Each welding cell ships with a sample ladder frame for proving its welds, and this bar closes one end of it. Two solid steel rails, 100 mm wide, 50 mm high and 920 mm long, lie parallel with 400 mm between their inner faces; the bar is welded between them, flush with their ends and with their upper and lower faces. The finished frame weighs about 107 kg and may be lifted by its two end bars, so each carries 0.53 kN at the middle, and the cells use 300 bars a year.

Flat bar, 30 × 50 mm in S235, stands on edge so that its 50 mm matches the rails and the frame lies flat either way up. Two saw cuts at 400 mm make the part.

Lifting gives 530 × 0.4 / 4 = 53 N m. The section modulus is 30 × 50² / 6 = 12,500 mm³, so the stress is about 4 MPa. The 30 mm width is therefore set by welding: solid steel of that thickness takes a full-current bead without burning through.

The ends stay square and the corners sharp, which gives the torch a plain joint against each rail. The bar is left bare, because paint would spoil the weld and block the current's way to the table.

The model, in CadQuery:

```python
"""Frame end bar."""

import cadquery as cq

FRAME_W = 600
FRAME_RAIL_W, FRAME_RAIL_H = 100, 50
FRAME_END_W = 30
FRAME_END_LENGTH = FRAME_W - 2 * FRAME_RAIL_W

result = cq.Workplane("XY").rect(FRAME_END_W, FRAME_RAIL_H).extrude(FRAME_END_LENGTH)
```
